The rear sockets of a bench instrument sit in one upright row behind a slot in its plastic housing. This part closes the slot from inside and holds the power socket and switch.

- x runs from the outer face of an upright chassis wall, z up from the bench.
- Slot: x 8.5 to 26, z 8.5 to 114.5.
- Sockets on a circuit board, width by height, centred at: double USB-A 15.6 x 14.5 (17.4, 105); USB-B 11 x 12 (15.1, 88); network 13.4 x 17.5 (16.3, 70). The board carries them; don't touch them.
- Power socket: M8 thread with nut, at (15, 36.5).
- Snap-in switch: 9.2 x 17.2 opening at (15, 20), catches 1 mm behind its rim.
- The chassis wall has M3 threads at z 18 and 100, 15.3 mm forward of the socket mouths.
- Plugs push with up to 15 N.
- The face is seen, and wiped with 70% ethanol.
- 3,000 a year.

The switch decides the thickness: its catches grip 1 mm behind the rim, so the plate is 1 mm sheet.

It is an angle with a single bend. The face is 32 x 110 mm and overlaps the housing's slot on every side, so no gap shows. The other leg runs 22 mm forward along the chassis wall and takes two M3 screws from the side, out of sight from behind.

Each board socket has 0.4 mm of room all round, which takes up the stack of tolerances from board to chassis to plate. The narrowest strip between openings is 2.4 mm.

The power socket does load the plate. A 15 N plug, 15 mm from the bend, gives 225 N mm. Even if only 30 mm of the bend's length carried that, the stress would be 225/(30 × 1²/6) = 45 MPa.

Brushed 304 stainless has no paint for plugs to chip and takes ethanol. Laser cutting makes all the openings in one pass, and 3,000 a year needs no punching tool.

The part in CadQuery (millimetres):

```python
"""Port plate, lying on its face.

x runs from the outer face of the side leg, 1 mm outside the chassis wall; height above the bench runs along -y; z runs forward from the face that is seen.
The constants count x from a line 35 mm inside the wall's outer face, and z up from the bench. PORT_SCREWS holds the distance forward of the sheet's inner face, then the height.
"""

import cadquery as cq

CLEAR_M3 = 3.4
CHASSIS_X = -35
PORT_T = 1
PORT_W = 32
PORT_Z = (6, 116)
PORT_FLANGE = 22
PORT_SCREWS = [(14, 18), (14, 100)]
BOARD_T = 1.6
STANDOFF = 8
SOCKET_X = CHASSIS_X + STANDOFF + BOARD_T
SOCKETS = {"usb": (105, 14.5, 15.6, 17), "service": (88, 12, 11, 16), "network": (70, 17.5, 13.4, 21)}  # USB-A, USB-B, RJ45: z, upright size, size across, depth
JACK_AT, ROCKER_AT, ROCKER_HOLE = (-20, 36.5), (-20, 20), (9.2, 17.2)


t, (low, high), left = PORT_T, PORT_Z, CHASSIS_X - PORT_T

# Sheet with one bend along y: the base lies on z = 0, the flange rises at x = 0.
piece = (
    cq.Workplane("XZ", origin=(0, -low, 0))
    .moveTo(PORT_W, 0)
    .lineTo(2 * t, 0)
    .tangentArcPoint((0, 2 * t), relative=False)
    .lineTo(0, PORT_FLANGE)
    .lineTo(t, PORT_FLANGE)
    .lineTo(t, 2 * t)
    .tangentArcPoint((2 * t, t), relative=False)
    .lineTo(PORT_W, t)
    .close()
    .extrude(high - low)
)

for z, w, h, _ in SOCKETS.values():
    socket = (
        cq.Workplane("XY")
        .center(SOCKET_X + h / 2 - left, -z)
        .rect(h + 0.8, w + 0.8)
        .extrude(t)
        .edges("|Z")
        .fillet(0.3)
    )
    piece = piece.cut(socket)

jack = cq.Workplane("XY").center(JACK_AT[0] - left, -JACK_AT[1]).circle(8.2 / 2).extrude(t)
rocker = cq.Workplane("XY").center(ROCKER_AT[0] - left, -ROCKER_AT[1]).rect(*ROCKER_HOLE).extrude(t)
screws = (
    cq.Workplane("YZ")
    .pushPoints([(-z, y + t) for y, z in PORT_SCREWS])
    .circle(CLEAR_M3 / 2)
    .extrude(t)
)

result = piece.cut(jack).cut(rocker).cut(screws)
```
